- Four of these hold a standard servo behind the plate of a robot claw.
- Distance from the plate's back to the servo's ear: 9.3 mm.
- Plate: 2.5 mm thick, with a 3.1 mm hole at each post. Ear: 2.5 mm thick, of plastic, with a 4.5 mm hole.
- The servo's output drives a gear whose mate turns on the plate, so the servo must sit within about 0.1 mm sideways. The plastic must not be crushed.
- The side of the servo's case is 3.9 mm from the post's axis.
- Up to 35 N sideways on each post at stall.
- The servo can be changed without taking the plate off.
- 20,000 a year.

The ear's hole is much larger than an M3 screw, so a plain standoff would let the servo wander by 0.75 mm. The post therefore ends in a spigot of 4.4 mm that centres the ear to 0.05 mm. It is 2.4 mm long, 0.1 mm less than the ear is thick: a washer can clamp the plastic by that much and then meets metal.

This is a lathe part, turned, drilled and parted from 6061 bar. An M3 thread runs right through and takes a screw from each side, so the servo comes off while the post stays on the plate.

The body is 6 mm across and clears the case by 0.9 mm. As a cantilever 9.3 mm long it sees 35 × 9.3 = 326 N mm, about 16 MPa with the bore taken off. Both ends have 0.3 mm chamfers.

The part in build123d (millimetres):

```python
"""Servo post. It stands on the claw plate; its spigot enters the standard servo's 4.5 ear hole."""

from build123d import *

M3 = 3
WASHER_T = 0.5
SERVO_H = 42.9
EAR_Z = 27.5
EAR_T = 2.5
EAR_HOLE = 4.5
PILOT_D, PILOT_L = EAR_HOLE - 0.1, EAR_T - 0.1  # the spigot centres the ear's hole and limits its squeeze
HORN_WEB = 2.5
HORN_Z = SERVO_H + HORN_WEB  # the horn's face above the servo's lid
BREAK = 0.3  # chamfer of turned edges
CLAW_T = 2.5
PLAY = 0.1  # end play of a pivot, set by its lock nut
CRANK_Z = CLAW_T + 2 * WASHER_T + PLAY  # the cranks' backs: room for a finger and its two thrust washers
POST_D, POST_L = 6, HORN_Z - EAR_Z - EAR_T - CLAW_T - CRANK_Z
UP = (Align.CENTER, Align.CENTER, Align.MIN)

with BuildPart() as post:
    Cylinder(POST_D / 2, POST_L, align=UP)
    chamfer(post.edges().filter_by(GeomType.CIRCLE).sort_by(Axis.Z)[0], BREAK)
    Cylinder(PILOT_D / 2, POST_L + PILOT_L, align=UP)
    chamfer(post.edges().filter_by(GeomType.CIRCLE).sort_by(Axis.Z)[-1], BREAK)
    Hole(M3 / 2)

result = post.part
```
